Breakers in a panel are screwed down at their inner ends. Design the rail that holds the outer ends of one column, where each pole snaps on with a spring clip.

- The column has 21 poles at 19.05 mm pitch.
- The clips grip a round bead of 4.8 mm. Its centre is 2.4 mm behind the plane on which the breakers sit, and 82.4 mm from the panel's middle.
- The rail is fixed to the inner face of a steel flange, 84.8 mm from the middle. The flange starts 12.2 mm behind the breakers' plane and its floor lies at 31 mm.
- Screws M4x8 come from outside through 4.5 mm holes in the flange, at mid-length and 180 mm either side, 21.2 mm behind the breakers' plane.
- Working a handle lifts the outer end with up to 25 N a pole.
- 6,000 a year, for dry indoor use.

A bead and a flat web to screw down can come from one strip. The edge of 1.2 mm galvanised sheet is curled through 270° into the 4.8 mm bead, and the rest runs straight back along the flange. No second piece or weld is needed.

The rail is 402 mm long, just over the 21 × 19.05 = 400 mm of the column. From the bead's front to its back edge it measures 29 mm, which stops 2 mm short of the floor and clears the bend there.

The screws come from outside. The web itself is threaded, which saves loose nuts: three M4 holes with rims extruded to 2.5 mm, for three and a half threads.

A three-pole breaker lifts with 75 N, at most 4.2 mm beside the web's middle. That bends 57 mm of web with 75 × 4.2 = 315 N mm, or 23 MPa. Coil as wide as the rail is long goes through the press, which taps, curls and shears it.

CAD program (CadQuery, mm):

```python
"""Breaker rail. Its curled edge is the bead that the breakers clip on.
The origin is the bead's centre at mid-length, 2.4 behind the breakers' plane; X points to the flange, Y back to the floor, Z along the column."""

from math import cos, radians, sin
import cadquery as cq

M2 = 2
M4 = 4
M5 = 5
M6_NUT_H = 5.2
COLLAR_THREAD_L = {M2: 1.4, M4: 2.5, M5: 5}
BOX_D = 146
BOX_T = 1.5
BACK_Y = BOX_D - BOX_T
BRACKET_T = 1.5
PAN_T = 1.2
PAN_SCREW_UP = 11
PAN_CORNER_GAP = 2
RAIL_T, RAIL_L = 1.2, 402
RAIL_BEAD_D, RAIL_CURL, RAIL_SCREW_PITCH = 4.8, 270, 180
BAR_T = 6
BAR_STANDOFF = 13
CONNECTOR_H = 12
BRACKET_Y = BACK_Y - M6_NUT_H
PAN_Y = BRACKET_Y - BRACKET_T
PAN_FLOOR_Y = PAN_Y - PAN_T
BAR_BACK_Y = PAN_FLOOR_Y - BAR_STANDOFF
BAR_FACE_Y = BAR_BACK_Y - BAR_T
BREAKER_Y = BAR_FACE_Y - CONNECTOR_H


def polar(radius, angle):
    return radius * cos(radians(angle)), radius * sin(radians(angle))


def collar(body, places, t, d):
    """A tapped hole whose rim is extruded down from sheet t thick, to lengthen the thread."""
    rim = places.circle((d + t) / 2).extrude(-COLLAR_THREAD_L[d])
    hole = places.circle(d / 2).extrude(-COLLAR_THREAD_L[d])
    return body.union(rim).cut(hole)


RAIL_SCREWS_Z = [RAIL_SCREW_PITCH * k for k in (-1, 0, 1)]

web = PAN_FLOOR_Y - PAN_CORNER_GAP - BREAKER_Y - RAIL_BEAD_D / 2
outer_r = RAIL_BEAD_D / 2
inner_r = outer_r - RAIL_T

rail = (
    cq.Workplane("XY")
    .moveTo(inner_r, web)
    .lineTo(inner_r, 0)
    .threePointArc(polar(inner_r, -RAIL_CURL / 2), polar(inner_r, -RAIL_CURL))
    .lineTo(*polar(outer_r, -RAIL_CURL))
    .threePointArc(polar(outer_r, -RAIL_CURL / 2), (outer_r, 0))
    .lineTo(outer_r, web)
    .close()
    .extrude(RAIL_L / 2, both=True)
)

screws = cq.Workplane("YZ", origin=(RAIL_BEAD_D / 2, 0, 0)).pushPoints(
    [(PAN_Y - PAN_SCREW_UP - BREAKER_Y - RAIL_BEAD_D / 2, z) for z in RAIL_SCREWS_Z]
)
rail = collar(rail, screws, RAIL_T, M4)

result = rail
```
